- Holds up one of four upright dividers that keep stacks of cardboard in lanes. Heights are from the table's top.
- Above: the flat underside of a 4 mm stainless foot at 162 mm, to which it is joined for good.
- Behind: the front edge of a 2 mm stainless divider, to be held from about 30 mm up to 141 mm. Below that the divider has a toe reaching forward under this part; the toe's top is at 26 mm.
- The closest two dividers are 42 mm apart.
- A hand loading boards may push sideways with 50 N at its lower end. A lane has only 0.4 mm of play to lose.
- 160 a year.

Stiffness sets the size. As a bar fixed at the top, 134 mm long, a 16 mm round gives way by 50 x 134³ / (3 x 193,000 x 3,217) = 0.06 mm under the hand's push. A 10 mm round would give 0.42 mm and use up the lane's play. Two 16 mm bars at 42 mm centres still leave 26 mm between them.

Foot and divider are stainless and the joints are permanent, so I use 304 too, and weld. Bright bar needs no turning: it is sawn to 134 mm, which ends 2 mm above the divider's toe.

One groove, 2.5 mm wide and 3 mm deep, is milled along the whole length. It locates the divider's edge and leaves 0.5 mm for the sheet to settle in the welding jig. Tumbling takes off the burrs.

The part in build123d (millimetres):

```python
"""Hanger. z = 0 is its lower end, 28 mm above the table's top; y runs back, toward the divider."""

from build123d import *

HANGER_D, HANGER_LENGTH, HANGER_GROOVE = 16, 134, (2.5, 3)  # the groove takes a divider's front edge
DIVIDER_START = HANGER_D / 2 - HANGER_GROOVE[1]


def block(x0, x1, y0, y1, z0, z1, mode=Mode.ADD):
    with Locations((min(x0, x1), min(y0, y1), min(z0, z1))):
        Box(abs(x1 - x0), abs(y1 - y0), abs(z1 - z0), align=Align.MIN, mode=mode)


def rod(d, z0, z1, at=(0, 0), mode=Mode.ADD, plane=Plane.XY):
    with Locations(plane.location * Pos(Vector(at).X, Vector(at).Y, (z0 + z1) / 2)):
        Cylinder(d / 2, abs(z1 - z0), mode=mode)


with BuildPart() as p:
    rod(HANGER_D, 0, HANGER_LENGTH)
    block(-HANGER_GROOVE[0] / 2, HANGER_GROOVE[0] / 2, DIVIDER_START, HANGER_D, 0, HANGER_LENGTH, Mode.SUBTRACT)

result = p.part
```
